This part ties a stepping dial drive to an upright frame and holds its oil. Sizes in mm, from the frame face, the output axis and the vertical mid-plane.

- Frame: four M16, 175 above and 368 below, 175 each side; two 16 dowels, 368 below, 130 each side.
- Front bearing carrier: 360 spigot, 410 flange, seated 254 out on a 0.5 shim; twelve M8 on 388.
- Two sleeves: 150 diameter, axis 230 below and 147.5 out; their 160 collars bear outward, 144 from mid-plane.
- Rear cover: 355 spigot, 400 flange, seated 14 out; twelve M8 on 378.
- Reducer brackets: four M10 on each side, 194 × 132, centred 230 below, 147 out, at 220 from mid-plane.
- A 160 × 330 × 10 plate, centred 125 out, closes a service opening below with twelve M8 and a gasket.
- Oil stands up to 70 below the output axis, to wet the lip of the seal on a fixed 150 centre tube; G1/2 vent and sight glass, both 70 out.
- Lifting: 287 kg complete, on two M12 eyes on top, 78 and 222 out.
- Inside turn, 147 out, a 352 roller ring and a 160 × 150 cam.
- Dial loads: 1,200 N m, 14.8 kN thrust, 11.9 kN radial.
- Input shaft loads: 280 N m of drive torque, held by the reducer's bracket, and 10.8 kN downward at 300 from mid-plane, carried by the sleeves.
- 120 a year.

The bearing seats must keep their places under reversing load, and the shape is a closed room with thick seats. At 120 a year a pattern pays, so I cast it in grey iron GJL-300 with sand cores, stress relieve it and machine the seats afterwards.

The cored room has a radius of 190 mm, which leaves 14 mm round the roller ring. A tunnel of 86 mm radius clears the cam by 6 mm. The drum wall is 17.5 mm on its flats and the cam box's side walls are 30 mm.

Each sleeve needs a long seat, so a 190 mm boss reaches inward and is faced from behind, 76 mm from the outside. That face takes the collar's thrust. The front and rear openings also serve the core prints and let the inner parts in. Feet 30 mm thick carry the frame bolts. A 106 × 270 mm window gives access from below, and its plate lies in a recess.

CAD program (CadQuery, mm):

```python
"""Housing. Z runs out from the frame face along the output axis, X points down, and Y = 0 is the vertical mid-plane."""

import math

import cadquery as cq

CENTRES, INPUT_H = 230, 147
GAP = 0.5
EDGE = 1
LEAD_IN = 2
PITCH = {6: 1, 8: 1.25, 10: 1.5, 12: 1.75}
TAP_DRILL = {6: 5, 8: 6.8, 10: 8.5, 12: 10.2}
TAP_DEPTH, RUN_OUT = {8: 15, 10: 19}, 3  # run-out in pitches
DRUM, DRUM_CORNERS_D, CORNER_R = 415, 445, 160
BAND, BAND_H, TOP_H, DRAFT = 440, 190, 270, 1
BOX_START, BOX_END, BOX_H, BOW_R, BOX_EDGE_R, BLEND_R = 100, 345, 247, 300, 12, 5
BOX_W = 440
FOOT_T, FOOT_REACH, FOOT_START, FOOT_CHAMFER = 30, 210, 111, 30
TOE_END, TOE_CHAMFER = 390, (25, 20)
BRACKET_HOLES, BRACKET_DEPTH = (194, 132), 18
FOOT_HOLE_D, FOOT_HOLES = 18, [(x, y) for x in (-175, 368) for y in (-175, 175)]  # for M16
FOOT_PIN_D, FOOT_PINS = 16, [(FOOT_HOLES[-1][0], y) for y in (-130, 130)]  # H7, for dowels into the frame
ROOM_R, ROOM_END, FLOOR_H, DECK_H, ROOM_FILLET = 190, 306, 18, 205, 8
TUNNEL_R, BOSS_R, BOSS_Y, LAND_R, LAND_H = 86, 95, 140, 215, 40
WINDOW, WINDOW_H, WINDOW_R = (106, 270), 125, 20
EYES = [(-217, 0, 222), (-206, 0, 78)]  # for DIN 580 lifting eyes, one each side of the centre of mass
EYE_D, EYE_DEPTH, EYE_SEAT_D, EYE_BOSS = 12, 22, 32, (40, 38)
PORT_D = 20.96
PORT_SEAT_D = 30
PLUG_L = 12
OIL_LEVEL, VENT_ANGLE, PORT_H, PORT_SINK = 70, 35, 70, 1.5  # the oil wets the tube seal's lip; both ports lie clear of the rollers
VENT_R = DRUM_CORNERS_D / 2 - PORT_SINK
VENT_X, VENT_Y = math.cos(math.radians(180 - VENT_ANGLE)), math.sin(math.radians(180 - VENT_ANGLE))
PORTS = {"Vent": cq.Plane((VENT_R * VENT_X, VENT_R * VENT_Y, PORT_H), (0, 0, 1), (VENT_X, VENT_Y, 0)),  # also the filler
         "Sight glass": cq.Plane((OIL_LEVEL, DRUM / 2 - PORT_SINK, PORT_H), (1, 0, 0), (0, 1, 0))}
SLEEVE_D = 150
ECCENTRIC = 0.5
SLEEVE_L = 86
SLEEVE_COLLAR_D = 160
SLEEVE_COLLAR_Z = 76
LOCK_SCREW = (12, 20)
LOCK_Z = 18
RETAINER_SEAT_H = 254
SHIM_T = 0.5
RETAINER_SPIGOT_D, RETAINER_FLANGE_D = 360, 410  # the turret and its rollers pass the spigot's bore; the flange is sunk in the band
RETAINER_SCREWS = (388, 12, 15)
OPENING_D, COVER_D, COVER_SCREWS = 355, 400, (378, 12, 15)
COVER_SEAT_H = 14
PLATE = (160, 330)
PLATE_T = 10
PLATE_R = 15
GASKET_FITTED = 0.8
PLATE_SCREWS = [(u, v) for u in (-66, 66) for v in (-150, -75, 0, 75, 150)] + [(0, -150), (0, 150)]
PLATE_SEAT_X = BOX_END - PLATE_T - GASKET_FITTED
PLATE_TAP_DEPTH = 17


def circle(plane, pattern):
    """The places of a hole circle."""
    d, count, start = pattern
    return cq.Workplane(plane).polarArray(d / 2, start, 360, count)


def tapped(places, size, depth):
    """Tapped holes, which go down from their places."""
    thread = places.circle(size / 2).extrude(-depth)
    drill = places.circle(TAP_DRILL[size] / 2).extrude(-(depth + RUN_OUT * PITCH[size]))
    return thread.union(drill)


def lead_in(d, mouth, inward):
    """A cone at the mouth of a bore, which eases the O-ring in"""
    return cq.Workplane(obj=cq.Solid.makeCone(d / 2 + EDGE, d / 2, LEAD_IN, cq.Vector(*mouth), cq.Vector(*inward)))


def rounded(width, height, r):
    """A rectangle with rounded corners."""
    return cq.Sketch().rect(width, height).vertices().fillet(r).reset()


def side_face(side, h=INPUT_H):
    """A side of the cam box, centred on the input and looking outward."""
    return cq.Plane((CENTRES, side * BOX_W / 2, h), (1, 0, 0), (0, side, 0))


def end_face(x):
    """The cam box's end, centred on the window and looking outward."""
    return cq.Plane((x, 0, WINDOW_H), (0, 0, 1), (1, 0, 0))


def housing_body():
    # drum, blended into the cam box
    low = (False, True, False)
    body = (
        cq.Workplane()
        .placeSketch(rounded(DRUM, DRUM, CORNER_R))
        .extrude(BAND_H)
        .intersect(cq.Workplane().circle(DRUM_CORNERS_D / 2).extrude(BAND_H))
        .union(cq.Workplane().box(BOX_START, DRUM, BAND_H, centered=low))
        .union(cq.Workplane(origin=(BOX_START, 0, 0)).box(BOX_END - BOX_START, BOX_W, BAND_H, centered=low))
        .edges("|Z")
        .filter(lambda e: abs(e.Center().x - BOX_START) < 1 and abs(e.Center().y) < DRUM / 2 + 1)
        .fillet(BLEND_R)
    )
    # cam box with its bowed wall
    bow = cq.Workplane("XZ", origin=(CENTRES, BOX_W / 2, BOX_H - BOW_R)).circle(BOW_R).extrude(BOX_W)
    box = (
        cq.Workplane(origin=(BOX_START, 0, 0))
        .box(BOX_END - BOX_START, BOX_W, TOP_H, centered=low)
        .intersect(bow)
        .edges("|Y")
        .filter(lambda e: e.Center().z > BAND_H)
        .fillet(BOX_EDGE_R)
    )
    # band round the output bearing
    band = (
        cq.Workplane(origin=(0, 0, BAND_H))
        .placeSketch(rounded(BAND, BAND, CORNER_R))
        .extrude(TOP_H - BAND_H, taper=DRAFT)  # drafted
    )
    # feet
    corner, root = FOOT_REACH - FOOT_CHAMFER, FOOT_REACH - FOOT_START
    feet = (
        cq.Workplane()
        .polyline([(-root, 0), (0, root), (-FOOT_START, FOOT_REACH), (-corner, FOOT_REACH),
                   (-FOOT_REACH, corner), (-FOOT_REACH, FOOT_START)])
        .close()
        .polyline([(BOX_END, 0), (TOE_END, 0), (TOE_END, FOOT_REACH - TOE_CHAMFER[1]),
                   (TOE_END - TOE_CHAMFER[0], FOOT_REACH), (BOX_END, FOOT_REACH)])
        .close()
        .extrude(FOOT_T)
    )
    return body.union(box).union(band).union(feet).union(feet.mirror("XZ"))


def housing_room():
    # the cored oil room
    room = (
        cq.Workplane(origin=(0, 0, FLOOR_H))
        .moveTo(0, -ROOM_R)
        .lineTo(ROOM_END, -ROOM_R)
        .lineTo(ROOM_END, ROOM_R)
        .lineTo(0, ROOM_R)
        .threePointArc((-ROOM_R, 0), (0, -ROOM_R))
        .close()
        .extrude(DECK_H - FLOOR_H)
        .cut(cq.Workplane().circle(LAND_R).extrude(LAND_H))  # land of the base cover
        .edges()
        .fillet(ROOM_FILLET)
    )
    for side in (-1, 1):  # bosses of the sleeves
        room = room.cut(cq.Workplane(side_face(side)).circle(BOSS_R).extrude(-(BOX_W / 2 - BOSS_Y)))
    # boss of the rear lifting eye
    room = room.cut(cq.Workplane("YZ", origin=EYES[1]).circle(EYE_BOSS[0] / 2).extrude(EYE_BOSS[1]))
    # room for the cam
    tunnel = (
        cq.Workplane(origin=(CENTRES, 0, INPUT_H))
        .moveTo(-TUNNEL_R / 2, 0)
        .rect(TUNNEL_R, 2 * BOSS_Y - ROOM_FILLET)
        .revolve(360, (0, 0, 0), (0, 1, 0))
        .edges("%CIRCLE")
        .fillet(ROOM_FILLET)
    )
    return room.union(tunnel)


housing = housing_body().cut(housing_room())

# seat of the retainer, and opening for the turret
seat_h = RETAINER_SEAT_H - SHIM_T
retainer_seat = cq.Plane((0, 0, seat_h), (1, 0, 0), (0, 0, 1))
housing = (
    housing
    .cut(cq.Workplane(origin=(0, 0, BAND_H)).circle(RETAINER_SPIGOT_D / 2).extrude(TOP_H - BAND_H))
    .cut(cq.Workplane(retainer_seat).circle(RETAINER_FLANGE_D / 2 + GAP).extrude(TOP_H - seat_h))
    .cut(lead_in(RETAINER_SPIGOT_D, (0, 0, seat_h), (0, 0, -1)))
    .cut(tapped(circle(retainer_seat, RETAINER_SCREWS), 8, TAP_DEPTH[8]))
)

# opening for cam and sleeves
cover_seat = cq.Plane((0, 0, COVER_SEAT_H), (1, 0, 0), (0, 0, -1))
housing = (
    housing
    .cut(cq.Workplane().circle(COVER_D / 2 + GAP).extrude(COVER_SEAT_H))
    .cut(cq.Workplane().circle(OPENING_D / 2).extrude(LAND_H))
    .cut(lead_in(OPENING_D, (0, 0, COVER_SEAT_H), (0, 0, 1)))
    .cut(tapped(circle(cover_seat, COVER_SCREWS), 8, TAP_DEPTH[8]))
)

housing = (
    housing
    .cut(cq.Workplane().pushPoints(FOOT_HOLES).circle(FOOT_HOLE_D / 2).extrude(FOOT_T))
    .cut(cq.Workplane().pushPoints(FOOT_PINS).circle(FOOT_PIN_D / 2).extrude(FOOT_T))
)

for side in (-1, 1):
    sleeve = cq.Plane((CENTRES, side * BOX_W / 2, INPUT_H + ECCENTRIC), (1, 0, 0), (0, side, 0))
    collar_y = side * (BOX_W / 2 - SLEEVE_COLLAR_Z)
    housing = (
        housing
        .cut(cq.Workplane(sleeve).circle(SLEEVE_D / 2).extrude(-SLEEVE_L))  # sleeve seats
        .cut(  # faced from behind for the collars
            cq.Workplane(sleeve)
            .workplane(offset=-SLEEVE_COLLAR_Z)
            .circle(SLEEVE_COLLAR_D / 2 + EDGE)
            .extrude(-SLEEVE_L)
        )
        .cut(lead_in(SLEEVE_D, (CENTRES, collar_y, INPUT_H + ECCENTRIC), (0, side, 0)))
        .cut(tapped(cq.Workplane(side_face(side)).rarray(*BRACKET_HOLES, 2, 2), 10, BRACKET_DEPTH))  # for the reducer's bracket
    )

# access window
housing = (
    housing
    .cut(cq.Workplane(end_face(BOX_END)).placeSketch(rounded(*WINDOW, WINDOW_R)).extrude(ROOM_END - BOX_END))
    .cut(
        cq.Workplane(end_face(BOX_END))
        .placeSketch(rounded(PLATE[0] + 2 * GAP, PLATE[1] + 2 * GAP, PLATE_R + GAP))
        .extrude(PLATE_SEAT_X - BOX_END)
    )
    .cut(tapped(cq.Workplane(end_face(PLATE_SEAT_X)).pushPoints(PLATE_SCREWS), 8, PLATE_TAP_DEPTH))
)

# the sleeves' set screws press square to the line of centres
housing = housing.cut(
    cq.Workplane(origin=(CENTRES, 0, INPUT_H))
    .pushPoints([(0, side * (BOX_W / 2 - LOCK_Z)) for side in (-1, 1)])
    .circle(LOCK_SCREW[0] / 2)
    .extrude(TOP_H - INPUT_H)
)

for at in EYES:
    eye = cq.Plane(at, (0, 1, 0), (-1, 0, 0))
    housing = (
        housing
        .cut(cq.Workplane(eye).circle(EYE_SEAT_D / 2).extrude(EYE_DEPTH))
        .cut(tapped(cq.Workplane(eye), EYE_D, EYE_DEPTH))
    )

for port in PORTS.values():
    housing = (
        housing
        .cut(cq.Workplane(port).circle(PORT_SEAT_D / 2).extrude(PLUG_L))
        .cut(cq.Workplane(port).circle(PORT_D / 2).extrude(-(DRUM_CORNERS_D / 2 - ROOM_R)))
    )

result = housing
```
